With this plate, the thumb draws back the spring catch of a tooth key. It rides on a round rod and is joined to the catch by a stud. Lengths are from the stud's axis, heights from the rod's axis.

- The rod is 6.8 mm across. The plate slides 6 mm along it and must not twist round it.
- The rod is clear for 36 mm behind the stud and 14 mm ahead, with the catch shut.
- A slot in the rod reaches 7 mm behind the stud when shut, and 7 mm ahead of it when drawn. Keep it covered, against dirt.
- The stud has a 1.96 mm shoulder and a 3.2 mm head, whose underside is 4.45 mm up.
- The thumb pulls backward with about 8 N, possibly with oily skin.
- Low and dark, in the style of about 1800.
- 200 a year.

A saddle keeps itself straight: the underside is hollowed to a 3.45 mm radius, 0.05 mm more than the rod's, so the plate slides along it but can't swivel on its single stud.

It is 24 mm long and 5.2 mm wide with round ends, reaching 13 mm behind the stud and 11 mm ahead. That covers the slot at both ends of the travel. The wall is 1.2 mm, which keeps it low under the thumb.

The stud passes through a 2 mm hole. Round it, a flat seat, 3.4 mm long and 2.7 mm wide, is sunk 0.2 mm into the curved top, so that the head bears all round the hole.

The front is checkered at 1 mm pitch and 0.15 mm deep, for an oily thumb. With 8 N to carry, strength doesn't decide the steel; C45 mills well and takes the blackening. The top is milled first, then the hollow.

The part in CadQuery (millimetres):

```python
"""Catch plate.

X runs forward along the rod, whose axis is at Z = 0; the stud's axis is at X = 102.5, not at the origin.
"""

from math import radians, sqrt, tan
import cadquery as cq

VEE = 60  # included angle of all engraved lines
ROD_R = 3.4
STUD_X = 102.5
PLATE_L, PLATE_W, PLATE_T, PLATE_X = 24, 5.2, 1.2, 101.5
PLATE_R, PLATE_HOLE = ROD_R + 0.05, 2
THUMB_LINES, THUMB_X, THUMB_PITCH, THUMB_DEPTH = 8, 104.8, 1, 0.15
STUD_SEAT, STUD_SEAT_D = 4.45, 3.4  # flat under the stud's head, above the rod's axis


def vee_section(x, y, depth):
    """Section of an engraved line whose root is at a point."""
    half = depth * tan(radians(VEE / 2))
    return [(x, y), (x + half, y + depth), (x - half, y + depth)]


top = PLATE_R + PLATE_T
plate = cq.Workplane("YZ", origin=(PLATE_X, 0, 0)).circle(top).circle(PLATE_R).extrude(PLATE_L, both=True)
outline = cq.Workplane("XY").center(PLATE_X, 0).slot2D(PLATE_L, PLATE_W).extrude(2 * top)
plate = plate.intersect(outline)
plate = (
    plate.copyWorkplane(cq.Workplane("XY", origin=(STUD_X, 0, top)))
    .pushPoints([(0, 0)])
    .cboreHole(PLATE_HOLE, STUD_SEAT_D, top - STUD_SEAT)
)

# thumb grip
for k in range(THUMB_LINES):
    section = vee_section(THUMB_X + k * THUMB_PITCH, top - THUMB_DEPTH, 2 * THUMB_DEPTH)
    plate = plate.cut(cq.Workplane("XZ").polyline(section).close().revolve(360, (0, 0), (1, 0)))

# the lengthwise lines run out over the plate's front end
for k in (-1.5, -0.5, 0.5, 1.5):
    y = k * THUMB_PITCH
    section = vee_section(y, sqrt(top**2 - y**2) - THUMB_DEPTH, 2 * THUMB_DEPTH)
    line = cq.Workplane("YZ", origin=(THUMB_X, 0, 0)).polyline(section).close().extrude(PLATE_X + PLATE_L / 2 - THUMB_X)
    plate = plate.cut(line)

result = plate
```
